One person must lock and free a drone's folding arm with bare, wet hands. The part that does it is a sleeve round the joint; 1,600 a year.

Measure from the butt plane between the fixed fork and the arm's metal end, outward positive. The fork's nose carries an M45 x 2 external thread from -20 to 0 mm. The arm's end is a 42.4 mm barrel, then from 34 to 42 mm a cone down to 37.4 mm; beyond it runs the 35 mm arm tube. A greased O-ring, 39.5 x 2 mm, sits in a groove at 30 mm. It should keep your part from unscrewing in flight, and your thread has to pass over it when the sleeve is fitted or pushed far out.

To free the joint, the sleeve slides outward along the arm. A hose clip blocks the way at 123 mm. The locked joint carries 55.7 N m of bending. Hands give about 3 N m.

Think of a union nut: the thread pulls on the fork, and an inner cone centres the arm's end and draws the butt shut. If the butt bears on one edge, 20 mm from the axis, the pull is 55.7 / 0.020 = 2.8 kN. The thinnest wall that carries it, 3 mm thick and just behind the thread, has about 450 mm², so it sees 6 MPa on average. PA6-GF30 suits that, and is light and warm to grip.

Hands don't clamp it that hard. With a friction of 0.15 on thread and cone, 3 N m pulls about 0.2 kN, which keeps the butt shut up to some 4 N m. Beyond that it gapes on one side, and the sleeve's stretch carries the load. How far the arm then rocks, and whether the O-ring still keeps the sleeve from turning, must be tried on a loaded arm before it flies.

The sleeve is 68 mm long. Eighteen millimetres of thread engage, and 11 turns bring the mouth past the butt. Sixteen ribs give wet fingers a hold.

The bore beyond the thread is 42.8 mm, which squeezes the O-ring by about a sixth. Cones of 18 degrees at the mouth and behind the thread lead the ring in. They don't spare it the thread between them, whose standard crests, at 42.8 mm, would scrape the ring's 43.5 mm and could cut it. So the crests are bored out to 43.8 mm, which clears the ring by 0.15 mm all round when the sleeve is centred. But a loose sleeve can drop 0.7 mm, until its crests rest on the barrel and press the 0.55 mm of ring that stands proud into its groove. Square ends would catch the ring there, so the mouth's cone runs on down to the crests, and a like cone ends them at the rear. The thread's edges are brushed round after turning. They still rub the ring if the sleeve isn't held centred as it passes, so look at the ring whenever the sleeve is far out, and renew it if it is nicked. The way back in hides the ring, so feel that it still drags as you screw the sleeve on; if it doesn't, push the sleeve out again and renew the ring. The 0.6 mm of thread depth that is left, full over 16 of the 18 mm engaged, bears only 4 MPa.

It is moulded on a plain tapered core. Lead-ins, crests, thread and cone are then turned in one chucking, so they run true to each other despite shrinkage.

The model, in CadQuery:

```python
"""Lock sleeve. A union nut: it screws onto the fork's nose, and its cone centres the tube end and draws the butt shut. Its mouth seats on nothing. x runs outward along the arm, and the butt plane lies at x = 42."""

from math import radians, tan
import cadquery as cq

DRAFT = 1
TUBE_D = 35
LOCK_D = 45
LOCK_PITCH = 2
END_CONE = [(18.7, 84), (21.2, 76)]
SLEEVE_X, SLEEVE_D, SLEEVE_THREAD, SLEEVE_RIBS = (22, 90), 52, (24, 46), 16
RING_LEAD_IN = 18  # degrees, ISO 3601-2
SLEEVE_CREST_D = 43.8  # the thread's crests, bored out to clear the O-ring's 43.5; their edges are brushed round


def turned(*profile):
    """Revolves corners (radius, place along the axis) about X."""
    return cq.Workplane("XY").polyline([(x, r) for r, x in profile]).close().revolve(360, (0, 0, 0), (1, 0, 0))


END_X = END_CONE[0][1]
SLEEVE_CORE_D = LOCK_D - 1.08 * LOCK_PITCH


def on_cone(radius):
    (r0, x0), (r1, x1) = END_CONE
    return radius, x0 + (radius - r0) * (x1 - x0) / (r1 - r0)


SLEEVE_LIP = LOCK_D / 2 + (SLEEVE_THREAD[0] - SLEEVE_X[0]) * tan(radians(RING_LEAD_IN))
SLEEVE_RAMP = (LOCK_D - SLEEVE_CORE_D) / 2 / tan(radians(RING_LEAD_IN))
CREST_RAMP = (LOCK_D - SLEEVE_CREST_D) / 2 / tan(radians(RING_LEAD_IN))  # at both ends of the crests, so that no square edge meets the ring
# The thread is drawn by its crests; its grooves are cut from there out to LOCK_D.
SLEEVE_BORE = [(SLEEVE_LIP, SLEEVE_X[0]), (SLEEVE_CREST_D / 2, SLEEVE_THREAD[0] + CREST_RAMP), (SLEEVE_CREST_D / 2, SLEEVE_THREAD[1] - CREST_RAMP),
               (LOCK_D / 2, SLEEVE_THREAD[1]), (SLEEVE_CORE_D / 2, SLEEVE_THREAD[1] + SLEEVE_RAMP),
               on_cone(SLEEVE_CORE_D / 2), on_cone(TUBE_D / 2 + 0.4)]

(mouth, tail), r, core = SLEEVE_X, SLEEVE_D / 2, SLEEVE_CORE_D / 2

rib_length = tail - 14 - mouth
rib = cq.Solid.makeCone(4.6 / 2, 4.6 / 2 - rib_length * tan(radians(DRAFT)), rib_length)
ribs = (
    cq.Workplane("YZ", origin=(mouth, 0, 0))
    .polarArray((SLEEVE_D - 2) / 2, 0, 360, SLEEVE_RIBS)
    .eachpoint(lambda loc: rib.moved(loc), True)
)

sleeve = (
    turned((0, mouth), (r, mouth), (r - 1.2, tail - 11), (21, tail), (0, tail))
    .edges("%CIRCLE").edges(">>X[-2]").fillet(12)
    .union(ribs)
    .cut(turned((0, mouth), (core - 0.05, mouth), (core - 0.55, END_CONE[1][1]), (18.2, END_X + 0.6), (18.1, tail), (0, tail)))
    .cut(turned((0, mouth), *SLEEVE_BORE, (0, SLEEVE_BORE[-1][1])))
)

result = sleeve
```
